Two hardened steel levers of a hand tool cross in a joint 10 mm thick and need a permanent pivot that ends flush with both faces. Measured from the top face, the upper lever has a 7.5 mm bore with a 90 degree countersink 9.5 mm wide, and ends at mid-thickness; after a 0.015 mm gap the lower lever carries on with a 5.5 mm bore, opening to a 90 degree countersink 7.5 mm wide at the bottom face. The upper lever must swing 30 degrees by hand with hardly any wobble while the pivot stays fast in the lower one, under a side load of up to 1,650 N with the work at the inner end of the jaws' teeth and a pull along the pivot of roughly 1 kN, in oil and dirt. We need 20,000 a year.

A plain pin spun over at both ends would squeeze the levers together and lock the swing. I make it a shoulder rivet: a 7.47 mm journal for the upper lever, with 0.03 mm of play, stepping down to a 5.5 mm tail for the lower.

The step rests on the lower lever's inner face and takes the force of setting. At 5 kN that is 5,000/20 mm² = 250 MPa. The tail's head is 7.5 mm wide, within 0.03 mm of the journal's width, so this force passes down the journal and not through the upper lever. The made head is 9.4 mm wide and sits 0.0075 mm above its cone, which keeps the joint free.

Cold heading from 23MnB4 wire suits the stepped shape and leaves a tail soft enough to spin. The journal, the cone under the made head and the step are then ground in one setting, because together they set the play: heading holds the length from cone to step only to some 0.05 mm, and the upper lever has just 0.0225 mm to move along the rivet. Shear at the joint's middle is 1,650/23.8 mm² = 69 MPa, and the pull along the rivet adds about 42 MPa of tension.

CAD program (FreeCAD, mm):

```python
"""Rivet, drawn as set. The origin is at the middle of the joint's thickness; the made head is up, flush with the top face at z = 5."""

import FreeCAD as App
import Part
from FreeCAD import Vector

HEAD_T = 10
LAP_PLAY = 0.015  # between the two discs
SINK_D, RIVET_HEAD_D = 9.5, 9.4  # the head fills its 90 degree countersink to a hairline
PIVOT_D, SEAT_D = 7.5, 5.5  # the upper half turns on the rivet's journal, the lower is riveted against its shoulder
TAIL_SINK_D = PIVOT_D  # no wider than the journal, which bears the force of setting
PIVOT_PLAY = 0.03


def rivet_head():
    """Radius and height round the made head and down the shoulder to the lower half's disc."""
    r, top = (PIVOT_D - PIVOT_PLAY) / 2, HEAD_T / 2
    cone_z = top - SINK_D / 2 + LAP_PLAY / 2
    return [(0, top), (RIVET_HEAD_D / 2, top), (RIVET_HEAD_D / 2, cone_z + RIVET_HEAD_D / 2), (r, cone_z + r), (r, -LAP_PLAY / 2)]


tail = [(SEAT_D / 2, -LAP_PLAY / 2), (SEAT_D / 2, (TAIL_SINK_D - SEAT_D - HEAD_T) / 2), (TAIL_SINK_D / 2, -HEAD_T / 2), (0, -HEAD_T / 2)]

points = [Vector(r, 0, z) for r, z in rivet_head() + tail]  # the tail is spun into its countersink
profile = Part.Face(Part.makePolygon(points + points[:1]))
rivet = profile.revolve(Vector(0, 0, 0), Vector(0, 0, 1), 360)

result = rivet
Part.show(result)
```
